- Bearing for the rocking shaft of a hoist's hand lever, one in each side of an aluminium case; 2,400 a year.
- Shaft: 13.9 mm, hardened steel, rocking through 70°.
- Measured from the hoist's mid-plane: the lever's steel hub ends at 25.6 mm, the case's inner wall is at 26.5 mm and may be spot-faced deeper, and the boss ends at 42 mm. The shaft ends at 41.5 mm, with a 0.5 mm chamfer.
- The boss is about 37 mm across at its top and can be bored to suit.
- Radial load: 11 kN in work, and 18 kN for a moment if the overload protection gives way at the end of a stroke.
- The hub must not rub on the aluminium.
- Oiled by hand, outdoors.

Slow rocking under high pressure, with oil now and then, suits phosphor bronze. The bush is turned from 23 mm bar.

It uses the whole depth available, 16.2 mm, and ends flush with the boss. Between the 0.5 mm lead-in and the chamfer on the shaft's end, 14.7 mm of the 14 mm bore bears 11,000 / (14 × 14.7) = 53 MPa in work and about 87 MPa in an overload.

A 22 mm flange, 1.5 mm thick, takes the hub's side rub. Its face stands at 25.8 mm, 0.2 mm clear of the hub, and its back stops the bush as it is pressed in. For this the case's inner wall must be spot-faced 0.8 mm deep, to 27.3 mm, and 23 mm across. The body is 17.06 mm for a 17 mm hole, which leaves a wall of 1.5 mm and keeps the hole in the boss small. The outer end is chamfered to start the press fit.

The part in OpenSCAD (millimetres):

```openscad
// Lever bush.

$fn = 96;

LEVER_BOSS_TOP = 42;
PLATE = 5;
LEVER_T = 6;
GAP = 0.25;
LOWER_JAW_HALF = 14;
INNER = LOWER_JAW_HALF + GAP; // clamp levers
OUTER = INNER + LEVER_T + GAP; // slides and links
TIGHT = 0.03;
LEAD = 0.5;
LEVER_SHAFT_D = 14;
LEVER_BUSH_D = 17;
BUSH_FACE = OUTER + PLATE + 0.3;
FLANGE_T = 1.5;
LEVER_FLANGE_D = 22;

// A round piece on the z axis, from its [radius, z] outline.
module turned(outline) {
    rotate_extrude()
        polygon(outline);
}

// Its flange stands on z = 0, and its bore has a lead-in there.
module bush(bore, d, flange, length) {
    turned([
        [bore / 2, LEAD],
        [bore / 2 + LEAD, 0],
        [flange / 2, 0],
        [flange / 2, FLANGE_T],
        [d / 2, FLANGE_T],
        [d / 2, length - LEAD],
        [d / 2 - LEAD, length],
        [bore / 2, length],
    ]);
}

bush(
    bore = LEVER_SHAFT_D,
    d = LEVER_BUSH_D + 2 * TIGHT,
    flange = LEVER_FLANGE_D,
    length = LEVER_BOSS_TOP - BUSH_FACE
);
```
